Three removable steel panels of a cabinet each carry a coded magnet, whose guard switch on the frame cuts the power when the panel comes off. The magnet is 13 mm thick with a back of 36 × 26 mm and weighs 20 g; the switch's face lies 21 mm behind the panel's inner face, is sure to switch on only with the magnet within 5 mm, and the panel's latches let it sit up to 0.7 mm further out. Design what goes between magnet and panel, so that the two don't touch when the panel is shut and the steel draws off less of the field: 60 a year, indoors, with no marks on the panel's outside.

Laid straight on the panel, the magnet would end 21 − 13 = 8 mm from the switch, beyond the 5 mm at which it is sure to work. It would also lie on steel, which draws its field away. A non-magnetic spacer cures both.

I make it 6 mm thick. That leaves a 2 mm gap, or 2.7 mm with the panel at the end of its play, well inside 5 mm. There is still room for the panel to swing shut without knocking magnet against switch.

Acrylic sheet comes in that thickness and is laser-cut to 36 × 26 mm, the magnet's own outline, with 2 mm corners. At 60 a year this needs no mould.

The pad is glued to the panel and the magnet to the pad. For 20 g that is enough, and no screw shows on the outside. Both faces are therefore plain and flat, without holes.

The part in OpenSCAD (millimetres):

```openscad
// Guard magnet pad.

$fn = 96;

guard_switch = [36, 13, 26];
guard_pad_t = 6;  // keeps the magnet off the steel panel, and 2 from the switch
corner_r = 2;

module block(wide, long, z0, z1, r = 0) {
    translate([0, 0, z0])
        linear_extrude(z1 - z0)
            offset(r)
                square([wide - 2 * r, long - 2 * r], center = true);
}

block(guard_switch[0], guard_switch[2], 0, guard_pad_t, r = corner_r);
```
